- One pin with two jobs: it locates the front of a punching unit on its template, and it pulls the unit's die post down onto the frame.
- Heights are from the frame's base, which rests on the template. All holes share one vertical axis.
- Frame: 9.525 mm hole up to 11 mm, then a 6.7 mm clearance hole.
- A spring lock washer, 9.2 mm outside and 2 mm thick when flat, lies against the step at 11 mm.
- Die post: its foot is at 18.9 mm, tapped 1/4-20, 14 mm deep. Shims may raise it by 4.8 mm.
- Template: 9.525 mm hole, 20 mm deep. A second pin behind stands 12.7 mm out.
- Tightened from below to about 8 N m. The template wears on whatever enters it.
- Yearly need: 1,000.

The pin is turned in one piece from 42CrMo4: a 9.505 mm body below, a 1/4-20 stem above, and a shoulder between them that presses on the washer. The body runs 0.02 mm under both holes, so frame and template share one locator.

It stands 5 mm out of the base. The second pin is longer and enters first, so the setter finds one hole at a time.

The 21 mm stem reaches 11 mm into the post, and still 6 mm on full shims. At 8 N m it pulls about 6.3 kN (torque / (0.2 × 6.35 mm)). The 4.75 mm thread relief then carries 355 MPa, so the stem stays tough and only the body is induction hardened, then ground.

A 5/32 in hex socket in the lower end takes the key, and a chamfer there leads into the template.

The model, in CadQuery:

```python
"""Pilot pin. Origin on the shoulder under the lock washer."""

from math import cos, radians, tan
import cadquery as cq

IN = 25.4
SLIP = 0.02
EDGE, POINT = 0.5, 118  # chamfer of turned ends; angle of a drill's point
ROOT_R = 0.5
SCREW_D = 1 / 4 * IN
PILOT_D = 3 / 8 * IN
PILOT_L = 14
STEM_L = 21
NECK_D = 4.75
NECK_L = 2.5
PILOT_HEX, PILOT_HEX_DEPTH, PILOT_DRILL, PILOT_DRILL_DEPTH = 5 / 32 * IN, 4, 4, 5


def cone(d, angle=POINT):
    """Length of a point of that diameter and included angle."""
    return d / 2 / tan(radians(angle / 2))


def drilled(d, depth):
    """A blind hole with its drill point, from z = 0 downward."""
    return (
        cq.Workplane("XZ")
        .polyline([(0, 0), (0, -depth - cone(d)), (d / 2, -depth), (d / 2, 0)])
        .close()
        .revolve(360, (0, 0), (0, 1))
    )


pilot_r = (PILOT_D - SLIP) / 2

pin = (
    cq.Workplane("XZ")
    .moveTo(0, -PILOT_L)
    .lineTo(pilot_r - EDGE, -PILOT_L)
    .lineTo(pilot_r, -PILOT_L + EDGE)
    .lineTo(pilot_r, 0)
    # thread relief
    .lineTo(NECK_D / 2 + ROOT_R, 0)
    .tangentArcPoint((-ROOT_R, ROOT_R))
    .lineTo(NECK_D / 2, NECK_L - ROOT_R)
    .tangentArcPoint((ROOT_R, ROOT_R))
    .lineTo(SCREW_D / 2, NECK_L)
    .lineTo(SCREW_D / 2, STEM_L - (SCREW_D - NECK_D) / 2)
    .lineTo(NECK_D / 2, STEM_L)
    .lineTo(0, STEM_L)
    .close()
    .revolve(360, (0, 0), (0, 1))
)

drill = (
    drilled(PILOT_DRILL, PILOT_DRILL_DEPTH)
    .rotate((0, 0, 0), (1, 0, 0), 180)
    .translate((0, 0, -PILOT_L))
)
socket = (
    cq.Workplane("XY", origin=(0, 0, -PILOT_L))
    .polygon(6, PILOT_HEX / cos(radians(30)))
    .extrude(PILOT_HEX_DEPTH)
)

result = pin.cut(drill).cut(socket)
```
